The tubular antenna mast of a drone needs a foot that hinges and carries its lock nut.

Datum: hinge axis, z up the mast.

- Hinge: a fixed 2 mm pin, in a slot 6.1 mm wide whose floor is 3.05 mm below the pin. The slot ends 6 mm from the pin, above it and in front. The foot turns 90 degrees there.
- Lock nut: M6 x 1, threaded over 11 mm. Locked, its thread covers z = 6 to 17. To free the hinge it climbs 7 mm and must stay on.
- Mast tube: 7 mm outside, 5 mm bore, bonded on. It starts at z = 24.
- Load: 1.6 N sideways at z = 157 in flight. Crews also take hold of the mast up there when folding it, so strength beyond that is welcome.
- One per aircraft, 120 a year.

Slot and nut both lead to a 6 mm bar. Its lower end is a half ball of 3 mm radius about the hinge, so it keeps the same 0.05 mm from the slot's floor at every angle. The cross hole is 2.1 mm, free on the fixed pin.

The M6 thread runs from z = 4 to 24. That covers the nut when locked and when raised by 7 mm, where its thread ends exactly at the tube. The tube is wider than the thread, so the nut can't come off.

Above, a 4.9 mm spigot goes 12 mm into the tube and leaves 0.05 mm all round for glue.

In flight the stress is small. A hand is the harder case. With the nut raised for folding, the thread's 4.77 mm core bends where it leaves the slot, at z = 6, 151 mm below the load. In 7075-T6 it yields at about 34 N, in 6061 at about 17, so 7075 is worth having. The part is turned and threaded on the bar, parted off, rounded and cross-drilled.

CAD program (OpenSCAD, mm):

```openscad
// Mast knuckle. Its origin is the hinge.

$fn = 96;

MAST_PIN_D = 2;
ROD_BORE = 5;
KNUCKLE_D = 6;
KNUCKLE_L = 24;
KNUCKLE_SPIGOT = 12;

radius = KNUCKLE_D / 2;
spigot = ROD_BORE / 2 - 0.05;
tip = KNUCKLE_L + KNUCKLE_SPIGOT;
eps = 0.01;

difference() {
    rotate_extrude()
        polygon(concat(
            [for (i = [0 : $fn / 4]) let (a = -90 + i * 360 / $fn) radius * [cos(a), sin(a)]],
            [
                [radius, KNUCKLE_L],
                [spigot, KNUCKLE_L],
                [spigot, tip - 0.3],
                [spigot - 0.3, tip],
                [0, tip]
            ]
        ));
    rotate([0, 90, 0])
        cylinder(r = MAST_PIN_D / 2 + 0.05, h = KNUCKLE_D + 2 * eps, center = true);
}
```
